A shelving unit stands on four round steel posts, sawn square, 50 mm outside and 48 mm inside, and this piece goes between each post and the floor. Floors are timber or tile and must not be marked by the cut steel. On an uneven floor, with somebody leaning on a loaded unit, one foot may carry about 570 N. The foot is tapped into the post at the factory and must stay there when the unit is lifted and put down again. No more than 15 mm of it should show. The maker fits 12,000 a year.

To spare the floor, the foot is moulded in hard TPE, 95 Shore A. The post's rim rests on its shoulder, 8 mm above the floor. At 570 N the 154 mm² rim presses on it with 3.7 MPa; how far it settles over time has to be tested.

A 20 mm stem holds it in the post. Four ring ribs are 48.8 mm across, 0.8 mm larger than the bore, so they are squeezed as the foot is tapped in and grip by friction. Gaps between the rings give the material somewhere to go.

The foot is cored from above, which leaves a 2.5 mm sole and a 3 mm outer wall instead of a solid block. Outside, it tapers by 0.4 mm in radius and ends in a 3.5 mm round, so it slides over small ridges. The rings are undercuts, so the mould needs two slides.

The model, in FreeCAD:

```python
"""Foot. Sole upward; the shoulder lies at z = 0."""

import FreeCAD as App
import Part
from FreeCAD import Vector
from math import radians, sqrt, tan

POST_D = 50
POST_WALL = 1
POST_R, BORE_R = POST_D / 2, POST_D / 2 - POST_WALL
FOOT_H, FOOT_ROUND, FOOT_TAPER = 8, 3.5, 0.4
PLUG_WALL, SOLE_T, DRAFT = 3, 2.5, tan(radians(1))
SHOULDER_ROUND = 0.5
SKIRT_R, WELL_R = BORE_R - SHOULDER_ROUND, POST_R - PLUG_WALL
RINGS, RING_PITCH, RING_GAP, RING_FLANK, RING_R = 4, 5, 1, 0.8, BORE_R + 0.4  # the foot's ribs are squeezed
FOOT_SKIRT = RINGS * RING_PITCH

well = FOOT_H - SOLE_T
ring = [(SKIRT_R, RING_GAP), (RING_R, RING_GAP + RING_FLANK), (RING_R, RING_PITCH - RING_FLANK), (SKIRT_R, RING_PITCH)]
outside = [(r, -z - n * RING_PITCH) for n in range(RINGS) for r, z in ring]


def polyline(points):
    return Part.makePolygon([Vector(r, 0, z) for r, z in points]).Edges


def edges_at(shape, z):
    return [e for e in shape.Edges if all(abs(v.Z - z) < 1e-5 for v in e.Vertexes)]


sole = polyline([(0, well), (0, FOOT_H), (POST_R - FOOT_TAPER, FOOT_H), (POST_R, 0), (BORE_R, 0)])
bend = SHOULDER_ROUND / sqrt(2)
shoulder = Part.Arc(
    Vector(BORE_R, 0, 0),
    Vector(BORE_R - bend, 0, bend - SHOULDER_ROUND),
    Vector(SKIRT_R, 0, -SHOULDER_ROUND),
).toShape()
# the skirt hangs below z = 0, in the bore of a post
skirt = polyline(
    [(SKIRT_R, -SHOULDER_ROUND)]
    + outside
    + [(WELL_R + FOOT_SKIRT * DRAFT, -FOOT_SKIRT), (WELL_R - DRAFT * well, well), (0, well)]
)

profile = Part.Face(Part.Wire(sole + [shoulder] + skirt))
foot = profile.revolve(Vector(0, 0, 0), Vector(0, 0, 1), 360)
foot = foot.makeFillet(FOOT_ROUND - SOLE_T, edges_at(foot, well))
foot = foot.makeFillet(FOOT_ROUND, edges_at(foot, FOOT_H))

result = foot
Part.show(result)
```
